Job: keep fingers away from a live contact at the bottom of an open fuse-holder housing, let the fuse through, and stop the contact from coming out.

Heights from the top of the guard's seat in the housing:
- Seat: 14.0 mm bore as moulded, from 0 down to −3. Below it the bore is 13.65 mm, narrowing to 13.5 at −8.8.
- Contact: 13.2 mm disc whose face rests at −8.8 under 20 N. Its live points reach −8.5.
- Fuse: up to 10.5 mm across.
- When closed, a sleeve-like spigot surrounds the guard from 0.5 upwards, 13.57 mm inside at its end and 13.4 at height 8. Ribs above it begin at 9.5.

The standard 12 mm test finger, with its tapered tip, must not touch the points. The housing is PBT-GF30. It works outdoors at 600 V, −35 to 90 °C. Make 200,000 a year.

The fuse needs 10.5 mm and the finger is 12 mm, so the bore's mouth is 10.7 mm. By my estimate the finger's taper jams there 15.2 mm in. With the mouth at height 8, the points lie 16.5 mm down, which leaves 1.3 mm. A 0.4 mm chamfer leads the fuse in.

The tube's lower end reaches −8.8 and stops the disc. Outside, it is 13.4 mm at that end and 13.1 mm above the seat, tapering to clear the spigot by about 0.24 mm a side. Walls are 1.1 mm above the collar and up to 1.3 mm below it.

It is injection moulded in the housing's own PBT-GF30, so the two can be welded ultrasonically. The collar is 1.5 mm high and moulded at 14.4 mm, so 0.2 mm a side melts into the seat; the seam ends up at 14.2 mm. The mould parts at the collar's top, and the tube drafts away both ways.

The model, in build123d:

```python
"""Finger guard. A tube that keeps fingers from the live contact, guides the fuse, and is the contact's outward stop."""

from math import radians, tan
from build123d import *

DRAFT = 0.6  # tapers the tube, its bore and the collar
SLOPE = tan(radians(DRAFT))
EDGE = 0.2
BORE_D = 13.4
GUARD_D, GUARD_H = 13.1, 8  # stands inside the spigot
GUARD_BORE, GUARD_LEAD = 10.7, 0.4  # passes the fuse, and stops the IEC 61032 test finger 15.2 in
CONTACT_DEPTH = 16.5  # of the live contact below the guard's mouth
WELD_D, WELD_L = 14.2, 1.5  # seam of the ultrasonic shear joint round the collar, as welded
POINT_H = 0.3


def drafted(d, z, length, slope=SLOPE):
    """A round of diameter d at height z that narrows along its length, up or down."""
    with BuildPart() as part:
        with Locations(Plane((0, 0, z), (1, 0, 0), (0, 0, length))):
            Cone(d / 2, d / 2 - slope * abs(length), abs(length), align=(Align.CENTER, Align.CENTER, Align.MIN))
    return part.part


def rims(part, z):
    """The round edges at height z, smallest first."""
    level = part.edges().filter_by(GeomType.CIRCLE).filter_by(Plane.XY)
    return level.filter_by_position(Axis.Z, z - 0.01, z + 0.01).sort_by(SortBy.RADIUS)


melt = 0

low = GUARD_H - CONTACT_DEPTH - POINT_H
with BuildPart() as guard:
    add(drafted(GUARD_D, 0, GUARD_H))
    fillet(rims(guard, GUARD_H), EDGE)
    add(drafted(WELD_D + melt, 0, -WELD_L))
    fillet(rims(guard, 0)[0], EDGE)
    add(drafted(BORE_D, low, -low, -SLOPE))
    add(drafted(GUARD_BORE, GUARD_H, low - GUARD_H, -SLOPE), mode=Mode.SUBTRACT)
    chamfer(rims(guard, GUARD_H)[0], GUARD_LEAD)

result = guard.part
```
